- Axle of a drone's folding arm. It also ties the hinge together against its spring.
- Heights are from the underside of the arm's knuckle, z 0, along the pin's axis. The floor of the hinge slot is at z -0.5.
- Below: a round seat in the belly shell, 8.12 mm across, down to z -2.6.
- z -0.5 to 0: a loose shim ring, 4 mm inside, 8 outside.
- z 0 to 7: the arm turns on the pin in a 4.00 mm bore.
- Around z 10: a sliding cam with a 4.1 mm bore must move freely.
- z 12.7 to 17.2: a fixed cam with a 3.89 mm bore must be gripped for good. Nothing may stand out above it.
- Pull from the spring: up to 105 N. The rotor's lift adds a bending moment of up to 1.26 N m.
- 240,000 a year.

Four neighbours share one line, so a single shank with one slight step serves them all. At 3.95 mm it has 0.05 mm of play in the arm. From z 12.2 up it is 3.91 mm, which gives 0.02 mm of interference in the fixed cam. A small taper at the tip starts the press, and the pin ends at z 16.8, 0.4 mm inside the cam.

Without the step, the press would be too tight for steel in steel. The cam's key is only 6.2 mm wide round the bore, and with 0.06 mm of interference its wall would see 200,000 x 0.06 / (2 x 3.95) x (1 + 3.95² / 6.2²) = 2,140 MPa, where even hardened 420 stainless yields near 1,400. On the 3.91 mm seat it sees 200,000 x 0.02 / (2 x 3.91) x (1 + 3.91² / 6.2²) = 715 MPa, and the press still holds some 1,600 N against the spring's 105 N.

The head is 8 mm across, like the shim it bears on, and 2 mm thick, which leaves 0.1 mm in its seat.

The spring's pull is light: 105 N / 12.0 mm² = 9 MPa. Bending governs. If the pin took the whole moment alone, its thinner end would see 32 x 1,260 / (π x 3.91³) = 215 MPa, which calls for steel.

A round head on a shank with one slight step at 240,000 a year is cold heading work, in 23MnB4 with zinc on it, which the shank's two diameters include.

CAD program (build123d, mm):

```python
"""Hinge pin."""

import math
from build123d import *

KNUCKLE_H = 14.0
PIN_D = 4.0
PIN_HEAD = 8.0
SHANK_D = PIN_D - 0.05  # the arm turns on it, in a bore reamed to PIN_D
CAM_SEAT_D = 3.91  # the fixed cam is pressed on here, with a bore of 3.89


def outline(points):
    """A closed wire through corners (x, y) or (x, y, radius)."""
    corners, marks = [Vector(p[0], p[1]) for p in points], []
    for k, point in enumerate(points):
        here, radius = corners[k], point[2] if len(point) > 2 else 0
        back, on = (corners[k - 1] - here).normalized(), (corners[(k + 1) % len(points)] - here).normalized()
        half = math.acos(max(-1, min(1, back.dot(on)))) / 2
        marks.append([here + back * (radius / math.tan(half)), here + (back + on).normalized() * (radius / math.sin(half) - radius), here + on * (radius / math.tan(half))] if radius else [here])
    edges = []
    for mark, following in zip(marks, marks[1:] + marks[:1]):
        edges += [Edge.make_three_point_arc(*mark)] if len(mark) > 1 else []
        edges += [Edge.make_line(mark[-1], following[0])] if (mark[-1] - following[0]).length > 1e-6 else []
    return Wire(edges)


def turned(profile, start=0.0, end=360.0):
    """Corners (r, z), revolved about z."""
    return Solid.revolve(Face(Plane.XZ * outline(profile)), end - start, Axis.Z).rotate(Axis.Z, start)


HINGE_PIN = [(0, -2.5), (PIN_HEAD / 2, -2.5, 0.4), (PIN_HEAD / 2, -0.5), (SHANK_D / 2, -0.5), (SHANK_D / 2, KNUCKLE_H - 2), (CAM_SEAT_D / 2, KNUCKLE_H - 1.8), (CAM_SEAT_D / 2, KNUCKLE_H + 2.4), (CAM_SEAT_D / 2 - 0.3, KNUCKLE_H + 2.8), (0, KNUCKLE_H + 2.8)]

with BuildPart() as pin:
    add(turned(HINGE_PIN))

result = pin.part
```
